The fan motor of an orchard sprayer hangs behind a 3 mm steel sheet, in front of which two steel posts, 40 mm deep, stand 190 mm apart; this part carries one horizontal pair of the motor's four bolts and passes their load to the posts. Measured from the shaft's axis, the bolts are M10 × 30 at ±49.5 mm sideways and ±49.5 mm up and down, put in from the front into threads 20 mm deep; a 38 mm cable hole on the axis and two 70 mm air holes, centred 135 mm above and below it, must stay open. Motor, rotor and guard weigh 19 kg, centred 85 mm behind the sheet, with jolts of 3 g and 80 N of fan thrust, outdoors in spray, and 400 are needed a year.

The overhung motor tries to tip. 19 kg × 3 g × 85 mm is 47.5 N m, which the two bolt rows take as 480 N each, 99 mm apart. Half the thrust makes it 520 N on this part.

A flat bar of S235, 190 × 40 × 10 mm, spans the gap and is welded to both posts. Each bolt loads it 45.5 mm from an end: 260 N × 45.5 mm = 11.8 N m. At the hole 29 mm of width remain, so the stress is 11.8 N m / 483 mm³ = 24 MPa. A strip of the 3 mm sheet alone would see eleven times that, about 270 MPa, and yield.

With 10 mm of bar and 3 mm of sheet, the bolts still reach 17 mm into the motor. The 40 mm height covers 29.5 to 69.5 mm from the axis, clear of the cable hole and the air holes.

It is laser cut from plate with two 11 mm holes, needs no bend, and is powder coated with the frame.

The part in build123d (millimetres):

```python
"""Motor bar. The origin is the middle of its face on the sheet, 49.5 mm above or below the shaft's axis; y is up, z points forward."""

import math
from build123d import *

RIGHT, LEFT = -1, 1
SIDES = (RIGHT, LEFT)
CLEAR = {3: 3.4, 4: 4.5, 5: 5.5, 6: 6.6, 8: 9, 10: 11, 12: 13.5}  # ISO 273 medium
POST_Y = 125
TUBE = (40, 60, 3)
MOTOR_BAR = (40, 10)  # height, thickness; two between the posts carry the fan motor
FAN_BOLT_CIRCLE = 140


def round_holes(holes):
    """Round holes as a sketch: {diameter: places}."""
    with BuildSketch() as flat:
        for d, places in holes.items():
            with Locations(*places):
                Circle(d / 2)
    return flat.sketch


MOTOR_BOLT_OUT = FAN_BOLT_CIRCLE / 2 * math.sin(math.radians(45))
size = (2 * POST_Y - TUBE[1], MOTOR_BAR[0])
thickness = MOTOR_BAR[1]
holes = {CLEAR[10]: [(side * MOTOR_BOLT_OUT, 0) for side in SIDES]}
corner = 0

with BuildPart() as part:
    with BuildSketch():
        RectangleRounded(*size, corner) if corner else Rectangle(*size)
        add(round_holes(holes), mode=Mode.SUBTRACT)
    extrude(amount=thickness)

result = part.part
```
